- Yearly need: 800, one per robot arm.
- The part closes the open end of a motor barrel at the arm's elbow, and comes off for service.
- Barrel end: a flat ring, Ø152 inside and Ø175 outside. This face and the barrel's axis are the datum.
- Four M4 threads, 10 mm deep, on Ø162 at 45° to the main axes.
- The motor's round end, Ø80 and on the axis, stands 5 mm out of the barrel. It needs 3 mm of air.
- Plugs and leads lie beside it, below the level of its end.
- The elbow swings at up to 136°/s, so nothing should stick out that can catch.
- Dust, no water; IP40.

Since the motor stands 5 mm proud, a flat plate would hit it. The cap is a shallow dish, sand-cast in A356: 14 mm high with a 5 mm roof. Inside it is 9 mm deep, which leaves 4 mm over the motor.

At the rim it measures Ø174, just inside the barrel's Ø175, so no edge overhangs. From 9 mm up, the outside slopes in to the flat top and offers little to catch.

The rim is about 13 mm wide and carries the four screws on Ø162. Their heads sit in Ø8 counterbores cut down to 8 mm above the rim. On the slope their outer sides still show by about 2 mm, but they stay below the cap's top. An M4x16 then has 8 mm of thread.

The inner wall leans by 5 mm over 12, so it leaves the sand easily. The rim gets 3 mm of stock and is milled flat to seat all round.

CAD program (CadQuery, mm):

```python
"""Elbow cap."""

import cadquery as cq

CLEAR = {3: 3.4, 4: 4.5, 5: 5.5, 6: 6.6, 8: 9, 10: 11, 12: 13.5, 14: 15.5}
STOCK = 3
CAP_WALL = 5
ELBOW_CAP_R, ELBOW_CAP_FOOT, ELBOW_CAP_LONG = 86, 8, 14

r, roof = ELBOW_CAP_R, ELBOW_CAP_LONG - CAP_WALL
body = (
    cq.Workplane("XZ")
    .polyline([(0, roof), (r - 16, roof), (r - 11, -STOCK), (r + 1, -STOCK), (r + 0.5, ELBOW_CAP_FOOT + 1), (r - 12, ELBOW_CAP_LONG), (0, ELBOW_CAP_LONG)])
    .close()
    .revolve(360, (0, 0), (0, 1))
)

rim = cq.Workplane("XY").circle(ELBOW_CAP_R + 4).extrude(-7)

result = (
    body.cut(rim)
    .faces(">Z")
    .workplane(origin=(0, 0, ELBOW_CAP_LONG))
    .polarArray(162 / 2, 45, 360, 4)
    .cboreHole(CLEAR[4], 8, ELBOW_CAP_LONG - ELBOW_CAP_FOOT)
)
```
